This shaft carries an airship's propeller and the gear wheel that drives it. Measure from the front face of the bearing housing, forward positive.

Two 4 mm bore ball bearings hold it; the front one's inner ring ends at +0.6 mm, the rear one's at −24.6 mm. Behind that sits a locking collar, 6.6 mm long. The wheel's 6 mm bore fills +6 to +18 mm, with a 2 mm cross hole for a spring pin at +14.5. In front comes the propeller, with an 8 mm thick hub and a 4.1 mm bore, then a 0.8 mm washer and an M4 lock nut 5 mm high.

Torque is 0.16 N m at most, thrust 5 N either way, speed 7,000 rpm. The propeller weighs 10 g, is 229 mm across, and is swung sideways at 200°/s in flight. Indoors, 60 a year.

The swinging propeller loads this shaft more than its thrust does. Taken as a rod, its inertia is 0.01 × 0.229² / 12 = 4.4 × 10⁻⁵ kg m². With two blades the moment peaks at 2 × 4.4 × 10⁻⁵ × 733 × 3.5 = 0.23 N m. On the 3.14 mm core of an M4 thread that is 74 MPa, and the torque adds 26 MPa in shear. Stainless 303 carries both, turns cleanly and needs no plating.

All steps are turned from one bar, 69 mm long. The bearing part is ground to 3.99 mm. A 5 mm shoulder at +0.6 mm rests on the front inner ring, and the collar closes the rear.

The wheel's seat is 5.96 mm, with the 2 mm cross hole. A flange, 12 mm across and 3 mm thick, stops the wheel on one side and gives the propeller a square face on the other.

The nose is 16 mm long and threaded over the last 9 mm, so the propeller sits mostly on plain shaft and the nut is fully engaged.

CAD program (build123d, mm):

```python
"""Propeller shaft, along z with forward positive. The housing's front face, the brief's zero, lies at z = 16."""

from build123d import *

SLIP = 0.04
EDGE = 0.4
HOUSING_FRONT = 16
PROP_BEARING = (4, 8, 3, 9.2, 0.6)  # MF84
WHEEL_Z = 22
WHEEL_L = 12
WHEEL_BORE = 6
PIN_D = 2
PIN_Z = 30.5
SHAFT_BACK = -16
SHAFT_D = 3.99
SHAFT_STEP_D = 5
SHAFT_FLANGE_D = 12
SHAFT_FLANGE_T = 3
SHAFT_NOSE = 16
PROP_Z = WHEEL_Z + WHEEL_L + SHAFT_FLANGE_T
CUT = Mode.SUBTRACT


def half_section(*points):
    """The half section of a round piece about z, from its corners (radius, z)."""
    with BuildSketch(Plane.XZ) as section:
        with BuildLine():
            Polyline(*points, close=True)
        make_face()
    return section.sketch


SHAFT_SHOULDER = HOUSING_FRONT + PROP_BEARING[4]

r, seat, flange, nose = SHAFT_D / 2, (WHEEL_BORE - SLIP) / 2, WHEEL_Z + WHEEL_L, PROP_Z + SHAFT_NOSE
with BuildPart() as shaft:  # M4 on the nose
    revolve(half_section((0, SHAFT_BACK), (r - EDGE, SHAFT_BACK), (r, SHAFT_BACK + EDGE), (r, SHAFT_SHOULDER), (SHAFT_STEP_D / 2, SHAFT_SHOULDER),
                         (SHAFT_STEP_D / 2, WHEEL_Z - 0.5), (seat, WHEEL_Z), (seat, flange), (SHAFT_FLANGE_D / 2, flange), (SHAFT_FLANGE_D / 2, PROP_Z),
                         (2, PROP_Z), (2, nose - 0.5), (1.5, nose), (0, nose)), Axis.Z)
    with Locations((0, 0, PIN_Z)):
        Cylinder(PIN_D / 2, 2 * WHEEL_BORE, rotation=(0, 90, 0), mode=CUT)

result = shaft.part
```
